- Job: holds a sprung swivel castor at the right height under the deck of a driverless pallet truck.
- Above: the flat underside of a 12 mm steel deck, 365 mm over the floor.
- Below: a 126 x 126 mm steel castor plate, centred on the same vertical axis, with its top face 205 mm under the deck. It has a 20 mm hole on the axis.
- Room: the deck's front edge is 43 mm ahead of the axis.
- Load: 3 kN upward from the castor, whose wheel trails 30 mm off the axis, with 1.5 kN sideways at the floor.
- Dry indoor use; the whole frame is coated after it is joined.
- 300 a year.

The side load decides the section. At the deck it has a lever of 365 mm, so the post sees 1,500 × 0.365 = 548 N m, and from any direction, because the castor swivels. The upward load acts 30 mm off the axis and adds up to 3,000 × 0.03 = 90 N m, which makes 638 N m at worst. A square tube is equally stiff both ways.

A 70 x 70 mm section with 4 mm walls has a modulus of about 20,600 mm³ across its flats, but only 15,600 mm³ across its corners, which lie 46 mm from the axis. That gives up to 41 MPa in bending and 3 MPa in compression from the upward load, far below S235's yield. Its front face stands 35 mm from the axis, which leaves 8 mm of deck for a weld bead.

The tube is sawn square to 205 mm and welded at both ends. It needs no holes of its own, since the castor plate's central hole vents it during coating.

CAD program (build123d, mm):

```python
"""Castor post."""

from math import acos, sin, tan
from build123d import *

DECK_Z = 365
CASTOR_Z = 150
CUT = Mode.SUBTRACT


def grid(size, centre=(0, 0)):
    """The four corners of a rectangle."""
    return [(centre[0] + i * size[0] / 2, centre[1] + j * size[1] / 2) for i, j in ((-1, -1), (1, -1), (1, 1), (-1, 1))]


def face_up(edges):
    face = Face(Wire(edges))
    return face if face.normal_at().Z > 0 else -face


def outline(*corners):
    """A face through corners (x, y) or (x, y, radius)."""
    points, ends = [Vector(c[0], c[1]) for c in corners], []
    for k, corner in enumerate(corners):
        p = points[k]
        u, v = (points[k - 1] - p).normalized(), (points[(k + 1) % len(points)] - p).normalized()
        r, half = corner[2] if len(corner) > 2 else 0, acos(max(-1, min(1, u.dot(v)))) / 2
        ends.append((p + u * r / tan(half), p + (u + v).normalized() * (r / sin(half) - r), p + v * r / tan(half)) if r else (p, None, p))
    edges = []
    for (a, middle, b), following in zip(ends, ends[1:] + ends[:1]):
        if middle is not None:
            edges.append(Edge.make_three_point_arc(a, middle, b))
        if (following[0] - b).length > 1e-6:
            edges.append(Edge.make_line(b, following[0]))
    return face_up(edges)


def rect(size, centre=(0, 0), r=0):
    return outline(*[(*p, r) for p in grid(size, centre)])


def pad(face, z0, z1, on=Plane.XY, mode=Mode.ADD, taper=0):
    """Extrudes a sketch from z0 to z1 of a plane."""
    on = on if isinstance(on, Plane) else Plane(on)
    extrude(on.offset(z0) * face, amount=z1 - z0, dir=on.z_dir, mode=mode, taper=taper)


with BuildPart() as p:
    pad(rect((70, 70), r=8), CASTOR_Z + 10, DECK_Z)
    pad(rect((62, 62), r=4), CASTOR_Z + 10, DECK_Z, mode=CUT)

result = p.part
```
